We need a guide for the moving barrel of a hydraulic lift that carries a trailer saddle. Heights count from the steel seat on which the guide stands.

The barrel is hard-chromed, 115 mm across. Its open mouth travels from 1 to 45 mm. On its top sits a flat disc, 296 mm wide, which must come to rest at 161 mm with the full load on it. Cross members on two sides leave 138 mm between them. Two 6 mm steel collars, at 135 to 141 mm, will be cut to fit round the guide and steady it.

The load is 123 kN, up to 91 mm off the axis, together with a side pull of 27 kN at up to 297 mm. Grit and water come from above. Stock items for this barrel are slit guide bands 115 x 120 x 25 and a wiper 115 x 123 x 5. Quantity: 60 a year.

A plain tube does three jobs here: guide, side support and bottom stop. It is S355, so that it welds to seat and collars, 135 mm outside and 161 long. The 116 mm bore keeps steel off the chrome, and only the bands and the wiper touch it.

The bands sit as far apart as the stroke allows. The lower starts at 46 mm, just above the mouth's highest place, and the upper ends under the wiper. At 81 mm apart, the off-centre load gives 123 x 91 / 81 = 138 kN on each. The side pull adds 80 kN to the upper one, which makes 76 MPa. The band's supplier has to confirm that.

When the disc lands, the thinnest ring is the 6 mm wall at the wiper's groove: 123,000 / 2,430 = 51 MPa with the load spread evenly.

The tube is bored first and welded in. The grooves are cut afterwards, true to the seat's pilot hole, so that welding can't pull them out of line. A 4 mm hole lets the room under the barrel breathe.

The part in OpenSCAD (millimetres):

```openscad
// Guide tube. Its top ends the stroke downward.

$fn = 180;

GUIDE_D = 135;
GUIDE_BORE = 116;
GUIDE_L = 161;
VENT_D = 4;
VENT_Z = 10;
BARREL_D = 115;
BAND_T = 2.5;
ROD_BAND_H = 25;
ROD_BAND_ZS = [46, 127];
WIPER = [123, 5];  // diameter, height
WIPER_Z = 154;
CHAMFER = 0.5;

// Half section as (radius, z)
GUIDE_SECTION = [
    [GUIDE_BORE / 2, 0],
    [GUIDE_D / 2, 0],
    [GUIDE_D / 2, GUIDE_L - CHAMFER],
    [GUIDE_D / 2 - CHAMFER, GUIDE_L],
    [GUIDE_BORE / 2 + CHAMFER, GUIDE_L],
    [GUIDE_BORE / 2, GUIDE_L - CHAMFER]
];

module tube() {
    difference() {
        rotate_extrude()
            polygon(GUIDE_SECTION);

        for (z = ROD_BAND_ZS)
            translate([0, 0, z])
                cylinder(d = BARREL_D + 2 * BAND_T, h = ROD_BAND_H + 0.2);

        translate([0, 0, WIPER_Z])
            cylinder(d = WIPER[0], h = WIPER[1]);

        // the room under the barrel breathes
        translate([0, 0, VENT_Z])
            rotate([0, 90, 0])
                cylinder(d = VENT_D, h = GUIDE_D);
    }
}

tube();
```
